Eight of these per drone, 16,000 a year: the pivot pins of four of its six folding arms. The other two arms take a longer pin. Each hinge has two, put in from opposite sides, because cables fill its middle.

Measure from the hinge's middle outward along the fold axis. Nothing may come nearer than 10 mm. From 10 mm on there is an aluminium lug of the arm, tapped M14 x 1, with a 90° countersink that meets the 14 mm diameter at 19.3 mm. Then comes a bronze bush in the fixed cheek, 18 mm in bore, from 23.6 to 32.1 mm. The pin is fast in the lug and turns in the bush, through about 100° by hand a few times a day. It also keeps the arm from shifting sideways, without squeezing the cheek.

A bush pushes on the pin with up to 3.3 kN across its axis. The hinge is wet and sees fertiliser.

At 16,000 a year a headed pin wastes little metal, and the cold work strengthens it. I head it in 304 stainless, roll the thread and grind the journal.

The pin should act as one piece with the lug, so a 90° cone seats it like a wheel bolt. Tightening loads the lug only. The head's underside is at 32.3 mm, 0.2 mm clear of the bush, so the cheek isn't squeezed.

The lug's thread is only 12.92 mm inside. A plain neck between thread and cone, 1 mm long and left at the 13.35 mm from which the thread is rolled, would bind about 0.8 mm before the cone seats. So a groove 12.4 mm across runs from 17.5 mm to the cone, turned before the thread is rolled. That leaves 7 mm of thread. If the cone gave no help, the groove would see about 180 MPa, which cold-worked 304 carries.

The journal is 17.96 mm for a greased running fit. 3.3 kN at the bush's middle, 6.6 mm from the cone, bends it to about 38 MPa. If the cone gave no help, the thread's root beside the groove would see about 167 MPa, which cold-worked 304 still carries.

The thread ends at 10.5 mm, short of the cables. The 24 mm head is only 3.5 mm high; its 10 mm hexagon socket goes 6 mm deep, into the journal.

The model, in FreeCAD:

```python
"""Fold pin."""

import math
import FreeCAD as App
import Part
from FreeCAD import Vector

PIN_D = 18
PIN_THREAD = 14
PIN_PITCH = 1
PIN_HEAD, PIN_KEY = (24, 3.5), (10, 6)  # diameter and height
PIN_TIP, PIN_SEAT, PIN_REACH = 10.5, 19.3, {"Fold pin": 32.3, "Long fold pin": 34.3}  # from the hinge's middle: tip, foot of the 90 degree seat, underside of the head


def turned(profile):
    """Revolves a profile of (r, z) about z."""
    points = [Vector(r, 0, z) for r, z in profile]
    face = Part.Face(Part.makePolygon(points + points[:1]))
    return face.revolve(Vector(0, 0, 0), Vector(0, 0, 1), 360)


def fold_pin_profile(reach):
    r, crest, groove = PIN_D / 2 - 0.02, PIN_THREAD / 2, (PIN_THREAD - 1.6 * PIN_PITCH) / 2  # the groove clears the lug's thread, so that the cone seats
    cone = lambda radius: (radius, PIN_SEAT + radius - crest)
    run_out, head, top = cone(groove)[1] - PIN_PITCH, PIN_HEAD[0] / 2, reach + PIN_HEAD[1]
    return [(0, PIN_TIP), (crest - 0.7, PIN_TIP), (crest, PIN_TIP + 0.7), (crest, run_out), (groove, run_out), cone(groove), cone(r), (r, reach), (head, reach), (head, top - 1), (head - 1, top), (0, top)]


def make_fold_pin(name):
    """Drawn from the hinge's middle. Its cone seats in the arm's lug like a wheel bolt's, so the cheek isn't squeezed; it turns with the arm."""
    pin = turned(fold_pin_profile(PIN_REACH[name]))
    top = PIN_REACH[name] + PIN_HEAD[1]
    corner = PIN_KEY[0] / 2 / math.cos(math.pi / 6)
    points = [Vector(corner * math.cos(k * math.pi / 3), corner * math.sin(k * math.pi / 3), top) for k in range(6)]
    key = Part.Face(Part.makePolygon(points + points[:1])).extrude(Vector(0, 0, -PIN_KEY[1]))
    return pin.cut(key)


result = make_fold_pin("Fold pin")
Part.show(result)
```
